When a sprung knife switch snaps open or shut, each rotor swings 60° and must then stop within 4° without bouncing; four of these parts share the blow, an estimated 0.3 J each, beside contacts that run hot. Each sits on a curved rib in the plastic case, 12 mm high, from radius 29 to 32 mm about the rotor's axis and from 83° to 157°, with a 0.5 mm bevel at its foot, and half the ribs are mirror images; the rotor's lugs reach out to 31.5 mm, and their faces arrive at 68° in one direction and at 172° in the other. The rotor's drum turns at radius 27 mm, the next seat in the case begins at 36.8 mm, and the moving contacts pass 17 mm above the rib's foot; at 32 a panel, 16,000 are needed a year.

FKM of 90 Shore A rebounds little and stands the heat of the contacts, so it soaks up the blow where a springier rubber would throw the rotor back. It is pressed and cured in a two-plate mould.

The cushion is a closed sleeve round the rib, so the rib's end backs the rubber and the glue has little to hold. It fills the arc from 68° to 172°, which leaves almost 15° of rubber, or 7.7 mm, before each end of the rib. Stopping in 4° squeezes that by 2.1 mm. The mean force is 0.3 J / 2.1 mm = 0.14 kN, on about 4 x 12 mm of lug: 3 MPa.

Both ends are equal, so one shape serves opening and closing, and the mirrored ribs too. From radius 27.5 to 33.5 mm it clears the drum by 0.5 mm. The bore leaves 0.05 mm for glue, and a 0.5 mm chamfer clears the rib's foot.

The part in CadQuery (millimetres):

```python
"""Rotor cushion."""

from math import cos, radians, sin
import cadquery as cq

DRAFT = 0.5
STOP_ANGLE = 8
ROTOR_SWING = 60
STOP_H = 12
STOP_RIB, CUSHION, CUSHION_END, GLUE_GAP = (29, 32), (27.5, 33.5), 15, 0.05  # radii of a rib and of the rubber round it; degrees of rubber at each end


def on_circle(r, angle):
    return r * cos(radians(angle)), r * sin(radians(angle))


def sector(r0, r1, start, end):
    middle = (start + end) / 2
    return (
        cq.Workplane("YZ")
        .moveTo(*on_circle(r0, start))
        .lineTo(*on_circle(r1, start))
        .threePointArc(on_circle(r1, middle), on_circle(r1, end))
        .lineTo(*on_circle(r0, end))
        .threePointArc(on_circle(r0, middle), on_circle(r0, start))
        .close()
    )


def stop_sector(radii, short=0):
    """What the rotor's lugs don't sweep, less so many degrees at each end."""
    return sector(*radii, ROTOR_SWING + STOP_ANGLE + short, 180 - STOP_ANGLE - short)


def make_rotor_cushion():
    """A sleeve of FKM, 90 Shore A, which hardly rebounds; x = 0 lies on the case's floor. Four of them stop each rotor within 4 degrees,
    by 0.3 J each."""
    rib = stop_sector((STOP_RIB[0] - GLUE_GAP, STOP_RIB[1] + GLUE_GAP), CUSHION_END - 0.1).extrude(STOP_H, taper=DRAFT)
    part = stop_sector(CUSHION).extrude(STOP_H, taper=DRAFT).cut(rib)
    mouth = part.faces("<X").val().innerWires()
    return part.newObject(mouth).edges().chamfer(0.5)


result = make_rotor_cushion()
```
